The moving rod of an electric actuator carries 7,562 N in push and pull over a 152 mm stroke, passing through two plastic guide rings of about 30 mm bore and a wiper that must not wear it or be worn. From its front face, a plug with an M22 x 1.5 shank 16 mm long screws in and seats there, and at 201 mm the rod seats on the face of a nut carrier that has an M26 x 1.5 thread 13 mm deep. A turning 15 mm screw, with a 19.6 mm bushing on its tip, has to run inside; side loads are guided by the machine, the air holds dust and oil mist, and 400 rods are wanted a year.

A rod that slides over a screw has to be hollow, and its surface must be hard for the wiper. It is turned from 42CrMo4, induction hardened and ground to 29.92 mm, which gives about 0.08 mm of play in the guides.

The bore is 20 mm, 0.4 mm over the bushing, so the screw's tip is steadied inside the rod.

Overall length is 214 mm: 201 mm to the rear shoulder and 13 mm of thread. The shoulder takes the push, so the thread only has to hold the pull. A relief groove 3 mm wide lets the thread seat fully. It is also the weakest section: 23.75 mm outside and 20 mm inside make 129 mm², or 59 MPa at full thrust.

At the front, the M22 hole is opened 3 mm past the plug's shank, so that the plug seats on the face first.

The model, in build123d:

```python
"""Thrust tube A."""

import math
from build123d import *

STROKE = 152  # built to order, up to 610, 914, 1219 and 1524: body, tube and screw grow with it
OVERRUN = 5  # free travel from each end of the stroke to its buffer: a limit switch stops the rod from 250 mm/s in half of it
PARKED = 1  # the rod is delivered this far off the retracted buffer
TRAVEL = STROKE + 2 * OVERRUN  # from buffer to buffer
EDGE = 0.5  # broken edges and lead-ins
SPIGOT = 3  # length of the pilots that centre head and bearing housing on the body
RUNNING_PLAY = 0.08  # off the tube's diameter
LAND_STEP = 1  # the body's faces lie this far below its corner lobes
SLOT_DEPTH = 3.5
SLEEVE_LIP, SLEEVE_ROOM = 2, 1  # the nose sleeves lie between a lip and the wiper's case, with room to grow
SCREW_WAY, COLLAR_ROOM = 2, 2  # on the diameter, round the screw's shoulder and round the nut; ahead of the taper sleeve's collar
CLAMP_SPIGOT = 4  # of the adapter flange, on the bearings' outer rings
TAPER = 1 / 20  # of the screw's seat in its sleeve, on the diameter: it centres the screw, whose shoulder bears the thrust
SEAL_LEAD_ANGLE = 20  # of the spacer's end, which the shaft seal's lip rides over, DIN 3760
SLEEVE_NOSE = 4
LOCK_WASHER_T = 1  # DIN 988
PAD_PROUD, PAD_PLAY = 1, 0.05  # from the carrier's flats to the body; play a side
SHIM_T = 0.4  # leaves of 0.05 and 0.13, from none to 0.8, to suit the gauged bore of the body
PAD_RIM = 2.5
POCKET_PLAY, SHIM_PLAY = 0.2, 0.5  # pads and shims lift out by hand; grease holds them until the body's wall keeps them in
BUMPER_SQUEEZE = 2  # then the roller nut's back meets the housing, which bears the full thrust
TIP_SUNK, TIP_END = BUMPER_SQUEEZE + 1, 1.5  # the screw's tip: below the bumper's rim, and beyond its circlip
NIPPLE_SINK = 0.6
PURGE_AT = 12
FLANGE_TURN = 22  # of the screws in the round flange of A, degrees
BLOCK_L = 47
BODY_PLATE_T = 13  # B only: joins the body to its wider bearing housing
CAP = {3: (0.5, 2.5, 3.4, 5.5, 6.5, 2.5), 4: (0.7, 3.3, 4.5, 7, 7.6, 3), 5: (0.8, 4.2, 5.5, 8.5, 9.2, 4), 6: (1, 5, 6.6, 10, 10.8, 5),
       8: (1.25, 6.8, 9, 13, 14, 6), 10: (1.5, 8.5, 11, 16, 17.5, 8), 12: (1.75, 10.2, 13.5, 18, 19.5, 10)}
SET_SCREW = {2.5: (0.45, 2.05, 1.3), 3: (0.5, 2.5, 1.5), 4: (0.7, 3.3, 2), 5: (0.8, 4.2, 2.5), 6: (1, 5, 3), 8: (1.25, 6.8, 4)}  # ISO 4026: pitch, tap drill, socket
WASHER = {6: (6.4, 12, 1.6), 8: (8.4, 16, 1.6), 12: (13, 24, 2.5), 16: (17, 30, 3)}  # ISO 7089: bore, outside, thickness
CIRCLIP = {6: (5.7, 0.7, 1.3, 2.7, 1.2, 1.5), 8: (7.6, 0.8, 1.5, 3.2, 1.2, 1.8), 12: (11.5, 1, 1.8, 3.3, 1.7, 3.3), 16: (15.2, 1, 2.2, 3.7, 1.7, 3.3)}
SIZES = dict(  # A, B, C, D
    thrust=(7562, 18500, 34999, 58001),  # N, at peak: under 0.55 of the dynamic and 0.4 of the static ratings of screw and bearings
    kilograms=(3.5, 6.5, 14, 26),
    x=(0, 160, 340, 566),  # the units lie side by side, their front faces in line
    # front head
    head_w=(52, 66, 94, 116),
    head_r=(3, 4, 4, 12),
    head_l=(34, 47, 65, 88),
    groove_l=(34, 47, 20, 20),  # switch entries: right through on A and B
    port_pitch=(39, 52, 76, 89),  # the four screws at each end of the body
    port_screw=(5, 6, 8, 12),
    head_screw_l=(40, 55, 75, 100),
    mount_rise=(23, 30, 50, 50),  # mounting holes: port_pitch across, this high
    mount_screw=(4, 6, 8, 12),
    mount_dowel=(0, 0, 8, 12),  # above and below the rod
    wiper_d=(37, 40, 52, 65),
    wiper_w=(4, 4, 4, 5),
    wiper_sunk=(1.5, 0, 0, 2.5),  # below the head's face, so that its lip stays on the ground tube when the bumper is fully squeezed
    sleeve_d=(34, 36, 49, 62),
    # body
    body_w=(50, 64, 92, 114),
    body_r=(5, 6, 9, 13),
    body_dead=(87, 102, 133, 138),  # its length, less the stroke
    land_w=(28, 36, 60, 64),
    bore_w=(37, 49, 75, 92),  # square bore for the guide pads
    boss_d=(10, 12, 16, 22),  # round the screw ports
    body_screw_l=(75, 110, 130, 140),
    # bearing housing and adapter flange
    housing_w=(52, 82, 94, 116),
    housing_r=(3, 5, 6, 12),
    housing_l=(61, 77, 98, 108),
    housing_bore=(34, 52, 62, 86),  # ahead of the bearings' shoulder
    nut_room=(0, 0, 6, 16),  # the retracted nut reaches this far into the housing's pilot
    adapter_t=(10, 10, 17, 21),
    flange_pitch=(70, 69, 97, 126),  # bolt circle on A, square on the others
    flange_screw=(4, 6, 5, 10),
    flange_screw_l=(12, 120, 25, 40),
    # coupling housing and motor plate
    case_w=(84, 82, 108, 143),  # on A, the diameter of the round flanges
    case_r=(0, 5, 5, 9),
    case_l=(40, 70, 92, 102),  # on A, flange and neck
    case_bore=(44, 58, 80, 100),
    dowel=((3, 10), (4, 12), (5, 16), (6, 20)),
    plate_circle=(70, 69, 94, 128),  # dowels, and the motor plate's screws
    plate_screw=(0, 5, 6, 8),
    plate_screw_l=(0, 30, 30, 35),
    plate_w=(90, 89, 114, 148),
    plate_r=(5, 3, 3, 3),
    plate_t=(BLOCK_L, 28, 30, 33),
    recess=(None, (36, 15), (42, 19), None),  # round the access plugs: width, length
    access_plug=(10, 8, 10, 18),  # on A in the far side
    access_at=(25, 7, 10, 14),  # behind the front face of the motor plate or block
    # A takes the 80 mm servo frame (shaft 19 x 35, holes 6, as the Panasonic MSMF082), B IEC 60072 FF100 (19 x 40), C IEC 60072 FF130 (24 x 50),
    # and D the 130 mm servo frame (28 x 55, spigot 6 high, holes 9, as the Mitsubishi HG-JR503)
    motor_circle=(90, 100, 130, 145),
    motor_pilot=(70, 80, 110, 110),
    motor_pilot_depth=(3.5, 3.5, 4, 7),
    motor_screw=(5, 6, 8, 8),
    motor_screw_l=(20, 20, 25, 30),
    motor_screw_out=(1, 6, 8, 12),  # the screws stand off by the motor's flange; those of A are run in for delivery
    motor_shaft=(19, 19, 24, 28),
    # thrust tube and rod end
    tube_d=(30, 32, 45, 57),
    tube_out=(2.5, 3.5, 7, 1.5),  # ahead of the head, retracted
    tube_bore=(20, 22, 33, 43),
    tube_thread=((26, 1.5, 13), (28, 1.5, 16), (42, 1.5, 22), (52, 2, 24)),  # diameter, pitch, length
    shank_thread=((22, 1.5, 16), (24, 1.5, 20), (36, 1.5, 28), (48, 2, 34)),  # rod end in the tube
    rod_end_l=(10, 10, 11, 16),
    rod_flats=(26, 27, 38, 54),
    rod_thread=((10, 1.25, 14), (12, 1.25, 18), (20, 1.5, 24), (33, 2, 34)),  # for the customer's clevis, eye or stud
    grease_r=(7.5, 8.6, 12.8, 19.5),  # the drilling from the nipple back into the tube
    grease_plug=((2.5, 3), (2.5, 3), (3, 3), (4, 4)),  # the set screw that closes it at the face
    cushion=(2, 4, 5, 6),  # cord of the O-ring that ends the travel
    cushion_seat=((35, 1.5), (42, 3), (58, 4), (72, 4.5)),  # its recess in the head: squeezed a quarter, it lets the carrier meet the head
    cushion_bore=(29, 31, 43, 55),  # it is stretched over the tube
    # nut, carrier and screw
    carrier_d=(43, 59, 88, 102),
    pad=((22, 22), (32, 28), (46, 44), (46, 44)),  # width, length
    pad_land=(5, 7, 10, 10),  # along each side of a pad: these take the nut's torque, at under 2 MPa once run in
    pocket_depth=(2, 3, 3, 3),
    screw_d=(15, 20, 30, 36),
    lead=(4, 4, 5, 5),  # right hand, for top thrust: 200 and 250 mm/s at 3000 rpm; top speed takes a steep ball screw in its place
    screw_rating=((24, 42), (48, 80), (92, 178), (107, 200)),
    screw_shoulder=((19, 4), (26, 5), (34, 5), (44, 6)),  # in one piece with the screw: diameter, length
    screw_flats=((13, 10), (17, 12), (27, 14), (32, 16)),  # ahead of the nut's travel, to hold it against the lock nut: across, length
    nut_d=(34, 42, 62, 75),
    nut_l=(41, 55, 71, 82),
    nose_thread=((26, 1.5, 10), (35, 1.5, 12), (48, 1.5, 18), (60, 2, 20)),
    nut_screw=((4, 8), (6, 10), (8, 20), (8, 20)),  # locks the nut's nose in the carrier
    tip_d=(6, 8, 12, 16),
    bushing_l=(12, 14, 20, 25),
    bumper_l=(10, 12, 15, 18),
    # thrust bearings and coupling
    bearing_code=(7602017, 31305, 31306, 31309),  # on A 60 degree ball bearings, back to back; on the others taper rollers, face to face
    bearing=((17, 40, 12), (25, 62, 18.25), (30, 72, 20.75), (45, 100, 27.25)),
    ring_w=((12, 12), (17, 13), (19, 14), (25, 18)),  # inner ring, outer ring
    cup_bore=(None, 44.1, 51.8, 75.1),  # the small end of the outer raceway
    bearing_rating=((16.6, 20), (55, 115), (72, 150), (132, 285)),  # kN along the axis, dynamic and static, of one bearing
    collar=((25, 4), (34, 5), (40, 6), (57, 8)),  # of the taper sleeve: diameter, thickness
    bearing_shim_bore=(28, 50, 56, 80),
    # DIN 988 rings, gauged and made up at assembly so that the seated adapter flange presses the outer rings in by 0.02 to 0.05;
    # they also take up the taper roller bearings' oversize in width, ISO 492
    bearing_shim_t=(0.3, 1, 1, 1),
    seal=((25, 35, 7), (32, 47, 7), (40, 62, 7), (55, 80, 8)),
    seal_lead=(2.5, 2.8, 3.2, 3.7),  # off the diameter of the spacer's end, DIN 3760
    spacer_l=(10, 11, 12, 14),
    lock_thread=((12, 1), (15, 1), (20, 1), (30, 1.5)),
    lock_nut=((22, 8), (25, 8), (32, 10), (45, 12)),  # diameter, height
    lock_torque=(23, 55, 135, 330),  # N m: it clamps sleeve and inner rings with 10, 20, 37 and 61 kN, more than top thrust
    lock_washer_d=(18, 21, 28, 42),
    shaft_d=(10, 12, 17, 28),  # under the core of the lock nut, which passes over it
    key_l=(16, 25, 32, 32),
    coupling_d=(40, 55, 65, 80),
    hub_l=(25, 30, 35, 45),
    spider_t=(16, 18, 20, 24),
    hub_screw=((5, 12), (6, 16), (8, 20), (8, 25)),
    hub_screw_at=((14.5, 11), (21, 10.5), (24.5, 11), (29, 11)),  # off the axis, and from the hub's end
)


class Frame:
    """One column of SIZES, and the sizes and stations that follow from it."""

    def __init__(u, name):
        u.name, u.index = name, "ABCD".index(name)
        u.__dict__.update({key: row[u.index] for key, row in SIZES.items()})
        u.z = u.plate_w / 2  # each unit lies on its motor plate
        u.body_l = STROKE + u.body_dead
        u.seat_d = u.bore_w + 1
        u.slot_floor = u.body_w / 2 - LAND_STEP - SLOT_DEPTH
        u.sleeve_floor = u.head_l + SPIGOT - u.cushion_seat[1] - SLEEVE_LIP
        u.wiper_floor = u.wiper_sunk + u.wiper_w
        u.sleeve_l = math.floor(u.sleeve_floor - u.wiper_floor - SLEEVE_ROOM) / 2
        u.bearing_seat_l = CLAMP_SPIGOT + u.bearing_shim_t + 2 * u.bearing[2]
        u.ring_inset = u.bearing[2] - u.ring_w[0]  # of an inner ring's outer face, behind that of the outer ring
        u.collar_room_l = u.bearing_seat_l + u.collar[1] + COLLAR_ROOM
        u.screw_way = u.screw_shoulder[0] + SCREW_WAY
        u.nut_way = u.nut_d + SCREW_WAY
        u.purge_at = PURGE_AT + u.nut_room
        u.seal_seat_l = u.seal[2] + 1
        u.seal_lead_l = u.seal_lead / 2 / math.tan(math.radians(SEAL_LEAD_ANGLE))
        u.taper_l = u.collar[1] + 2 * u.ring_w[0] + SLEEVE_NOSE
        u.taper_small = u.lock_thread[0] + 0.3
        u.taper_large = u.taper_small + TAPER * u.taper_l
        u.carrier_flats = u.bore_w - 2 * PAD_PROUD
        u.pad_t = u.pocket_depth + PAD_PROUD - SHIM_T - PAD_PLAY
        u.pocket = (u.pad[0] + POCKET_PLAY, u.pad[1] + POCKET_PLAY)
        u.pad_at = PAD_RIM + u.pocket[1] / 2
        u.shim = (u.pad[0] - SHIM_PLAY, u.pad[1] - SHIM_PLAY)
        u.bumper_cup = (WASHER[u.tip_d][1] + 1, TIP_SUNK + TIP_END + CIRCLIP[u.tip_d][1] + WASHER[u.tip_d][2])
        u.grease_d = SET_SCREW[u.grease_plug[0]][1]
        u.grease_thread = u.grease_plug[1] + 2 * SET_SCREW[u.grease_plug[0]][0]
        u.nipple_seat = u.tube_d / 2 - NIPPLE_SINK
        u.plug_seat = (u.case_w if u.recess else u.plate_w) / 2
        # stations of the front faces
        u.s_body = u.head_l
        u.s_body_end = u.s_body + u.body_l
        u.s_housing = u.s_body_end + (BODY_PLATE_T if name == "B" else 0)
        u.s_adapter = u.s_housing + u.housing_l
        u.s_case = u.s_adapter + u.adapter_t
        u.s_plate = u.s_case + u.case_l
        u.s_motor = u.s_plate + u.plate_t
        u.s_carrier = u.head_l + SPIGOT - u.cushion_seat[1] + u.cushion + TRAVEL - PARKED
        u.s_nut = u.s_housing - SPIGOT + u.nut_room - BUMPER_SQUEEZE - PARKED - u.nut_l
        u.carrier_l = u.s_nut - u.s_carrier
        u.nut_screw_at = u.carrier_l - u.nose_thread[2] / 2
        u.s_rod_end = -u.tube_out - u.rod_end_l
        u.s_bumper = u.shank_thread[2] - u.tube_out + PARKED
        u.s_bushing = u.s_bumper + u.bumper_l
        u.s_tip = u.s_bumper + TIP_SUNK
        u.s_bearing = u.s_adapter - u.bearing_seat_l
        u.s_bearing_end = u.s_bearing + 2 * u.bearing[2]
        u.s_taper = u.s_bearing + u.ring_inset - u.collar[1]
        u.s_spacer = u.s_bearing_end - u.ring_inset
        u.s_seal = u.s_adapter - CLAMP_SPIGOT + u.seal_seat_l
        u.s_lock_nut = u.s_spacer + u.spacer_l + LOCK_WASHER_T
        u.s_coupling_end = u.s_plate + u.access_at + u.hub_screw_at[1]  # the motor hub's clamp screw lies under its plug
        u.s_spider = u.s_coupling_end - u.hub_l - u.spider_t
        u.s_hub = u.s_spider - u.hub_l
        u.s_key = u.s_hub + u.hub_l / 2
        u.tube_l = u.tube_out + u.s_carrier + u.tube_thread[2]
        # hole patterns
        u.ports = corners(u.port_pitch)
        u.mounts = corners(u.port_pitch, u.mount_rise)
        u.flange_holes = on_circle(u.flange_pitch, range(FLANGE_TURN, 360, 90)) if name == "A" else corners(u.flange_pitch)
        u.plate_holes = on_circle(u.plate_circle, (30, 150, 210, 330))
        u.dowel_holes = u.dowel_slot, u.dowel_hole = on_circle(u.plate_circle, (0, 180))
        u.motor_holes = on_circle(u.motor_circle, range(45, 360, 90))
        u.mount_dowels = on_circle(u.port_pitch, (90, 270))
        u.access_holes = [(-u.hub_screw_at[0], u.access_at), (0, u.access_at)]  # over the motor hub's clamp screw, and over its middle
        # how far the screws' heads lie in, and the depths of their threads
        u.flange_sink = sink(u.flange_screw) if name in "AC" else 0
        u.s_flange_screw = u.s_body_end if name == "B" else u.s_adapter + u.flange_sink
        u.s_body_screw = u.s_case - sink(u.port_screw)
        u.plate_sink = u.motor_pilot_depth + sink(u.plate_screw)
        u.port_thread = tap_depth(u.port_screw, max(u.head_screw_l + sink(u.port_screw) - u.head_l, u.body_screw_l + u.s_body_end - u.s_body_screw))
        u.flange_thread = tap_depth(u.flange_screw, u.s_flange_screw + u.flange_screw_l - u.s_case)
        u.plate_thread = u.plate_screw and tap_depth(u.plate_screw, u.plate_screw_l + u.plate_sink - u.plate_t)
        u.motor_thread = tap_depth(u.motor_screw, u.motor_screw_l - u.motor_screw_out)
        u.mount_thread = 2 * u.mount_screw
        u.dowel_depth = u.dowel[1] / 2 + 0.5
        u.adapter_hole = u.adapter_t + 1 if name == "A" else u.dowel_depth  # the round flange's dowel hole goes through


def corners(across, high=None):
    return [(x * across / 2, y * (high or across) / 2) for x, y in ((1, 1), (-1, 1), (-1, -1), (1, -1))]


def on_circle(d, angles):
    return [(d / 2 * math.cos(math.radians(a)), d / 2 * math.sin(math.radians(a))) for a in angles]


def sink(screw):
    """Depth of the counterbore for a cap screw."""
    return screw + 0.5


def tap_depth(screw, engaged):
    return math.ceil(engaged + 2 * CAP[screw][0])


def relief(thread):
    """Diameter and width of the groove that ends a male thread."""
    return thread[0] - 1.5 * thread[1], 2 * thread[1]


UNITS = A, B, C, D = [Frame(name) for name in "ABCD"]


def half_section(points):
    """Half the section of a turned piece, from (diameter, distance behind the front face)."""
    with BuildSketch(Plane.XZ) as section:
        Polygon(*[(d / 2, -s) for d, s in points], align=None)
    return section.sketch


u = A

d, (male, pitch, male_l), (female, female_pitch, female_l) = u.tube_d - RUNNING_PLAY, u.tube_thread, u.shank_thread
shoulder, (neck, neck_l), core = u.tube_l - male_l, relief(u.tube_thread), female - female_pitch
with BuildPart() as tube:
    revolve(half_section([
        (female, 0), (d - 2 * EDGE, 0), (d, EDGE), (d, shoulder), (neck, shoulder), (neck, shoulder + neck_l), (male, shoulder + neck_l),
        (male, u.tube_l - pitch), (male - 2 * pitch, u.tube_l), (u.tube_bore + 2 * EDGE, u.tube_l), (u.tube_bore, u.tube_l - EDGE),
        (u.tube_bore, female_l + 5 * female_pitch), (core, female_l + 5 * female_pitch), (core, female_l + 2 * female_pitch), (female, female_l + 2 * female_pitch)]), axis=Axis.Z)

result = tube.part
```
